When the cockpit of a motion simulator pulls on one of its cylinders, this piece keeps the rod from leaving the bronze piston in which it slowly turns. The rod carries an M28 x 1 thread below a step 30.95 mm across; the piston's web has a 31 mm bore, sharp-edged below, and its lower face lies 0.1 mm above that step. Below the web there is a pocket 36.04 mm across and 9 mm high, closed later by the ball nut, and tools reach in only from below, along the axis. The ball screw, 20 mm across, passes through the middle, the pull peaks at 7.5 kN, everything is greased, and 600 are needed a year.

There is no room for a hexagon or a side spanner in the pocket, so the nut is a plain threaded ring, 35.5 mm across and 8 mm high. It clears the pocket's wall by 0.27 mm, and the ball nut below by 0.9 mm.

It is tightened against the rod's step, not against the piston, so the 0.1 mm of end play stays and the rod can turn. Its upper face then bears under the web on a ring from 31 to 34.9 mm. That is 202 mm², so the peak pull gives 37 MPa on the bronze, and only briefly.

I turn and tap it from C45 bar, with thread and bearing face in one chucking, so that the face runs true. A slot 4.76 mm wide and 1.5 mm deep crosses the lower face for a tubular key. Blackening adds no thickness that matters to the thread.

On a greased thread, tightening alone might not hold the nut. When the rod turns under the peak pull, the web drags on the nut with about 0.1 x 7500 N x 16.5 mm = 12 N m, and in one direction that unscrews it. The ball nut would stop it after 0.9 mm, but by then the end play has grown from 0.1 to 1 mm, and the cylinder knocks at each reversal. So both threads are degreased, and the nut is fitted with medium-strength threadlocker. The relief under the rod's step and the chamfer at its end leave 5.7 mm of full thread, or some 500 mm². At a radius of 14 mm, a shear strength of only 5 MPa holds 35 N m there. It goes sparingly on the nut's thread, not on the rod's, so that the rod's end pushes any excess down, away from the bronze; it cures before the pocket is greased.

The model, in CadQuery:

```python
"""Rod nut. Is tightened on the rod's step by a tubular key in its slot, held there by threadlocker, and bears under the piston's web"""

import cadquery as cq

ROD_THREAD, ROD_NUT, ROD_NUT_SLOT = (28, 1), (35.5, 8), (4.763, 1.5)  # the nut that takes the rod's pull
EDGE = 0.3

nut = (
    cq.Workplane("XY")
    .circle(ROD_NUT[0] / 2)
    .circle(ROD_THREAD[0] / 2)
    .extrude(ROD_NUT[1])
    .edges("%CIRCLE")
    .chamfer(EDGE)
)
slot = cq.Workplane("XY").box(ROD_NUT[0] + 2, *ROD_NUT_SLOT, centered=(True, True, False))

result = nut.cut(slot)
```
